A robot joint's motor is closed at the rear by this part, which also holds the rotor's rear bearing and carries the brake and encoder plates.

Datum: the motor housing's rear end face, z to the rear.
- Motor housing: 73 mm outside, bore 60.06 mm with a 0.3 mm chamfer at its mouth, three M2.5 threads on a 65 mm circle at 90, 210 and 330 degrees.
- Stator windings end at z −0.8, between 45.6 and 56.4 mm diameter.
- Bearing 15 × 24 × 5, front face at z −3.1, with a wave washer behind it that is 0.8 mm high as fitted and presses with 60 N.
- Brake washers, 24 mm across, turn from z 3.8 on.
- Plates behind are held by three M2.5 screws on a 43 mm circle at 30, 150 and 270 degrees.
- The motor's leads, in a flat sleeve 5 mm wide, leave at 120 degrees, 21.5 mm from the axis.
- Brake torque on the plates: 0.84 N m. It comes through one pin, whose push passes 15.6 mm from the axis.
- 120 a year.

The forces are small: 0.84 N m on the plates' screws is 0.84 / 0.0215 / 3 = 13 N each. The brake's pin also pushes the plates sideways with 0.84 / 0.0156 = 54 N, or 18 N a screw, so none takes more than 31 N. What counts is that the bearing runs true to the stator, so the flange is turned from 6061 with pilot and bearing seat cut together.

The disc is 73 mm across and 3.5 mm thick, which stays 0.3 mm clear of the brake. A plain 60 mm pilot could be only 0.6 mm deep, because the windings begin at 0.8 mm. That is too little: the bore's chamfer takes 0.3 mm of it, and breaking the pilot's own edge takes most of the rest, so the bearing might sit 0.2 mm off centre, by the play of the screws in their holes. The pilot therefore has a ring outside the windings, from 57.4 to 60 mm in diameter and reaching forward to z −2, 0.5 mm clear of them all round. Less the bore's chamfer and its own, 0.3 mm each, it has 1.4 mm in the bore, and the play of 60 in 60.06 mm lets the bearing sit only 0.03 mm off centre.

A 3.5 mm disc cannot hold a 5 mm bearing, so a 27 mm boss reaches forward inside the windings. The 24 mm seat is 5.8 mm deep: 5 for the bearing and 0.8 for the wave washer, which rests on a 0.8 mm lip at the rear.

Three 2.9 mm holes take the screws into the motor housing, and three M2.5 threads hold the plates. A slot 7 mm wide runs from the rim to 16 mm from the axis, so the leads can be laid in from the side instead of being threaded through.

The model, in CadQuery:

```python
"""Large rear flange."""

import cadquery as cq

CLEAR = {2.5: 2.9, 3: 3.4, 4: 4.5, 5: 5.5, 6: 6.6}
REAR_BEARING, REAR_T, REAR_BOSS, LIP = (15, 24, 5), 3.5, 27, 0.8  # 6802
PRELOAD_H = 0.8
STACK_R = 21.5
POST_ANGLE = 30
REAR_ANGLE = 90
LEAD_ANGLE = 120
LEAD_SLOT = 7
LEAD_NOTCH = 16


class JointSize:
    """One size of joint module."""

    def __init__(self, cross, spline, motor):
        self.cross = cross  # crossed roller bearing: bore, outside, width
        self.spline = spline  # circular spline: outside, width, bolt circle, screws, their length
        self.motor = motor  # outside, stack, end winding, bare rim, stator's bore, air gap, rotor's bore
        self.bore_r = max(self.cross[1], self.spline[0] + 3) / 2
        self.can_r = self.bore_r - 1.5
        self.rear_r = self.motor[0] / 2 + 2.5


LARGE = JointSize((60, 76, 8), (70, 7.5, 62, 12, 12), (60, 10, 4.5, 1.8, 43, 0.6, 33))


def lead_notch(inner):
    """The way out for the motor's leads."""
    return (
        cq.Workplane("XY")
        .transformed(rotate=(0, 0, LEAD_ANGLE))
        .center(inner + 20, 0)
        .slot2D(40, LEAD_SLOT)
        .extrude(2 * REAR_T, both=True)
    )


def make_rear_flange(j):
    seat, pilot = REAR_BEARING[1] / 2, j.motor[0] / 2
    low = REAR_T - LIP - PRELOAD_H - REAR_BEARING[2]
    room = pilot - j.motor[3] + 0.5  # the pilot's ring reaches forward outside the windings
    flange = (
        cq.Workplane("XZ")
        .polyline([
            (seat, low + 0.3), (seat + 0.3, low),
            (REAR_BOSS / 2, low), (REAR_BOSS / 2, -0.6),
            (room, -0.6), (room, -2),
            (pilot - 0.3, -2), (pilot, -1.7), (pilot, 0),
            (j.can_r, 0), (j.can_r, REAR_T - 0.4), (j.can_r - 0.4, REAR_T),
            (seat - 1.3, REAR_T), (seat - 1.3, REAR_T - LIP), (seat, REAR_T - LIP),
        ])
        .close()
        .revolve(360, (0, 0, 0), (0, 1, 0))
    )
    screws = (
        cq.Workplane("XY")
        .polarArray(j.rear_r, REAR_ANGLE, 360, 3)
        .circle(CLEAR[2.5] / 2)
        .extrude(2 * REAR_T, both=True)
    )
    posts = (
        cq.Workplane("XY")
        .polarArray(STACK_R, POST_ANGLE, 360, 3)
        .circle(2.5 / 2)
        .extrude(2 * REAR_T, both=True)
    )
    return flange.cut(screws).cut(posts).cut(lead_notch(LEAD_NOTCH))


result = make_rear_flange(LARGE)
```
